Seat for a slurry pump, and roof of the suction passage that feeds it from a dredging hood.

- Datum: pump axis and the pump's seat; distances ahead, sideways, up.
- Pump: foot 98 × 160 mm, inlet 84 mm, four M8 threads at ±24 ahead and ±68 sideways. With its motor it weighs 32 kg; peak torque 58 N m.
- Two lift arms: inner faces 116.5 mm each side.
- Hood: cylinder of 125 mm radius, axis 326 ahead and 23 up. Its inlet grate reaches up to axis height, and the whole grate must open into the passage.
- The passage ends 48 mm behind the pump axis.
- Discharge elbow above: outer bend of 81 mm radius about a point 127 ahead and 97 up.
- Silt and stones flow below.
- 50 a year.

A flat plate would meet the hood below the top of the grate and shut off its upper holes. I therefore bend the front up by 30°. Its underside then meets the hood 29 mm above the pump's seat, 6 mm above the grate. The slope still passes the discharge elbow by about 5 mm.

The plate is 10 mm stainless 304, laser cut and bent to a 15 mm inside radius. It is 233 mm wide, so it fits between the lift arms and is welded to both. It runs 82 mm behind the pump axis, past the end of the passage.

An 84 mm hole continues the inlet, and four 9 mm holes take the pump's screws. With 314 N at mid-span, the section beside the inlet sees 18,300 / 2,180 = 8 MPa. The thickness therefore serves a stiff, flat seat more than strength.

The model, in CadQuery:

```python
"""Pump deck. Its origin lies on the pump axis at the plate's underside, 10 below the pump's seat; ahead is -x, and z points up.
The constants give places from the robot's front end, its middle and the ground."""

import math
import cadquery as cq

CLEAR = {3: 3.4, 4: 4.5, 5: 5.5, 6: 6.6, 8: 9, 10: 11, 12: 13.5, 16: 17.5}  # ISO 273 medium
AUGER_X, AUGER_Z = 112, 145
HOOD_R = 125
ARM_Y = 124
ARM_T = 15
PUMP_DECK_Z, PUMP_DECK_T, PUMP_DECK_END = 122, 10, 520
DECK_KNEE, DECK_RISE, DECK_BEND = 305, 30, 15  # its front is bent up, and meets the hood above the grate
INLET_D = 84
PUMP_X = 438
FOOT_BOLTS = (48, 136)


def polar(r, degrees, centre=(0, 0)):
    return centre[0] + r * math.cos(math.radians(degrees)), centre[1] + r * math.sin(math.radians(degrees))


DUCT_TOP = PUMP_DECK_Z - PUMP_DECK_T


def deck_reach():
    """The length of the pump deck's sloping underside, from its knee to the hood."""
    to_axis, slope = cq.Vector(AUGER_X - DECK_KNEE, AUGER_Z - DUCT_TOP), cq.Vector(*polar(1, 180 - DECK_RISE))
    return to_axis.dot(slope) - math.sqrt(HOOD_R ** 2 - to_axis.cross(slope).Length ** 2)


knee, end = (DECK_KNEE - PUMP_X, 0), PUMP_DECK_END - PUMP_X
lip, crook = polar(deck_reach(), 180 - DECK_RISE, knee), (knee[0] + PUMP_DECK_T * math.tan(math.radians(DECK_RISE / 2)), PUMP_DECK_T)
deck = (
    cq.Workplane("XZ")
    .polyline([lip, knee, (end, 0), (end, PUMP_DECK_T), crook, polar(PUMP_DECK_T, 90 - DECK_RISE, lip)])
    .close()
    .extrude(ARM_Y - ARM_T / 2, both=True)
)
for (x, z), r in ((knee, DECK_BEND + PUMP_DECK_T), (crook, DECK_BEND)):
    deck = deck.edges("|Y").edges(cq.selectors.NearestToPointSelector((x, 0, z))).fillet(r)
deck = (
    deck.copyWorkplane(cq.Workplane("XY", origin=(0, 0, PUMP_DECK_T)))
    .pushPoints([(0, 0)])
    .hole(INLET_D, PUMP_DECK_T)
    .rarray(*FOOT_BOLTS, 2, 2)
    .hole(CLEAR[8], PUMP_DECK_T)
)

result = deck
```
